- Passes a finger's press from the underside of a drone to a small switch inside.
- Datum: heights from the ball's centre, z up, all on one vertical axis; mm.
- Outer panel: z -29.3 to -28.2, hole Ø4.8. The button must not fall out of it.
- Inner floor: z -21.4 to -20.3, hole Ø3.4.
- Between panel and floor, a side wall stands 3.0 mm from the axis.
- Switch: Ø2 knob facing down at z -19.9, travel 0.25, force 4 N. Its board stands on soft grommets and can be pushed up, so a hard press must end on the floor and not on the board.
- Above the board: a cover, underside at z -13.6. A connector on the board, close to the switch, reaches z -14.0, so the board can rise 0.4 mm there.
- The button may turn freely in its hole.
- Dry, 0 to 45 °C; 30,000 a year.

The switch moves only 0.25 mm, so lengths matter more than strength. ABS moulds accurately at this size, and 4 N is a light load.

The cap is 4.4 mm across and stands 1.5 mm proud, so a fingertip finds it. A 5.6 mm flange behind the panel keeps it in. One side of the flange is cut flat at 2.3 mm for the gate, whose stub then stays within the flange's circle at any angle.

Above the flange rises a cross of ribs about 1 mm thick. It narrows to 2.8 mm to pass the floor's hole and ends 0.4 mm below the knob, so the switch isn't held down at rest. The full stroke is 0.4 + 0.25 = 0.65 mm. If someone presses harder, the board yields until the cross's shoulder meets the floor, after 0.85 mm. The board has then risen 0.85 - 0.65 = 0.2 mm, half of what the cover allows. The shoulder can't stand much lower: with a stroke of 1.2 mm to the floor, the board would have to rise 1.2 - 0.65 = 0.55 mm, and its connector meets the cover after 0.4 mm, so the press would end on the board, 0.15 mm short of the floor.

CAD program (build123d, mm):

```python
"""Power button."""

from build123d import *

DRAFT = 1
WALL = 1.1
BELLY_Z = -21.4
BOARD_Z = -17.4
SWITCH_H = 1.9
SWITCH_KNOB_H = 0.6
HOLDER_Z = -29.3
BUTTON_D, BUTTON_FLANGE_D, BUTTON_STEM, BUTTON_RIB = 4.4, 5.6, 3, 1  # in the outer panel, whose upper face is CHEEK_Z
BUTTON_FLAT = 2.3  # on the flange: the gate's stub stays inside its circle, however the button turns
BUTTON_PROUD, BUTTON_GAP, BUTTON_STOP = 1.5, 0.4, 0.85  # idle stroke before the switch, and the stroke to the shoulder


def level(z):
    return Plane.XY.offset(z)


CHEEK_Z = HOLDER_Z + WALL
KNOB_Z = BOARD_Z - SWITCH_H - SWITCH_KNOB_H

with BuildPart() as button:
    with BuildSketch(Plane.XZ):
        face = HOLDER_Z - BUTTON_PROUD
        Polygon((0, face), (BUTTON_D / 2 - 0.35, face), (BUTTON_D / 2 - 0.05, face + 0.3), (BUTTON_D / 2, CHEEK_Z), (BUTTON_FLANGE_D / 2, CHEEK_Z), (BUTTON_FLANGE_D / 2, CHEEK_Z + 0.9), (0, CHEEK_Z + 0.9), align=None)
    revolve(axis=Axis.Z)
    split(bisect_by=Plane.YZ.offset(BUTTON_FLAT), keep=Keep.BOTTOM)
    shoulder = BELLY_Z - BUTTON_STOP  # under a hard press the board yields on its grommets until this meets the inner floor
    for turn in (45, 135):
        with BuildSketch(level(CHEEK_Z + 0.9)):
            Rectangle(BUTTON_FLANGE_D - 0.6, BUTTON_RIB + 0.15, rotation=turn)
        extrude(amount=shoulder - CHEEK_Z - 0.9, taper=DRAFT / 1.5)
        with BuildSketch(level(shoulder)):
            Rectangle(BUTTON_STEM - 0.2, BUTTON_RIB, rotation=turn)
        extrude(amount=KNOB_Z - BUTTON_GAP - shoulder, taper=DRAFT)

result = button.part
```
